A robot's waist needs an emergency stop that slides along a curved track before it bites. Your part is the block at each end of a steel tube, 45 mm outside with a 3 mm wall and 120 mm long, which folds to take the energy.

Take the waist axis and the track floor as datums. The tube's axis is tangential, 258 mm out and 26 mm up. The track's walls are at radii 225.8 and 321.7 mm and 8 mm high. A keeper covers the track beyond radius 311, its underside 8 mm up. A 45 mm round striker at radius 272 reaches down to 12 mm above the floor; the turret passes at 55 mm. At the track's end two prongs, 52 mm high, fill radii 224 to 246 and 298 to 338, and the striker passes between them.

The tube starts to fold at 160 kN, then holds about 110 kN. Blocks are replaced after a hit. 400 a year.

The block has to slide freely, stay under the keeper and then act as a beam: the tube pushes its middle, the prongs hold its ends.

It is a flat profile, laser-cut from 25 mm S355, which also welds well to the tube. The body is 80 mm wide and 52 mm high, so it meets the prongs over their full height and passes 3 mm under the turret.

The prongs bear about 67 mm apart. Bending at the first fold is 80 kN × (33.5 − 13.4) mm = 1.6 kN m. Over 52 × 25² / 6 = 5,417 mm³ that is about 297 MPa, below yield.

A toe, 12 mm long and 7.4 mm high, runs under the keeper and stops the block from lifting. The body itself ends just inside the keeper's edge. Small chamfers at the bottom and 3 mm radii at the top remove the sharp corners.

The model, in CadQuery:

```python
"""Stop dog. The crush tube stands on its middle; the toe points away from the waist's axis.

The origin is the middle of one face, on the tube's axis: 258 from the waist's axis and 26 above the track's floor.
x points outward, y up and z along the tube.
"""

import cadquery as cq

DOG_W = 80
DOG_H = 52
DOG_T = 25
DOG_TOE = 12
DOG_PLAY = 0.3
TRACK_DEPTH = 8

x, y, toe = DOG_W / 2, DOG_H / 2, TRACK_DEPTH - 2 * DOG_PLAY

result = (
    cq.Workplane("XY")
    .polyline([(-x, -y), (x + DOG_TOE, -y), (x + DOG_TOE, toe - y), (x, toe - y), (x, y), (-x, y)])
    .close()
    .extrude(DOG_T)
    .edges("|Z and <Y")
    .chamfer(1)
    .edges("|Z and >Y")
    .fillet(3)
)
```
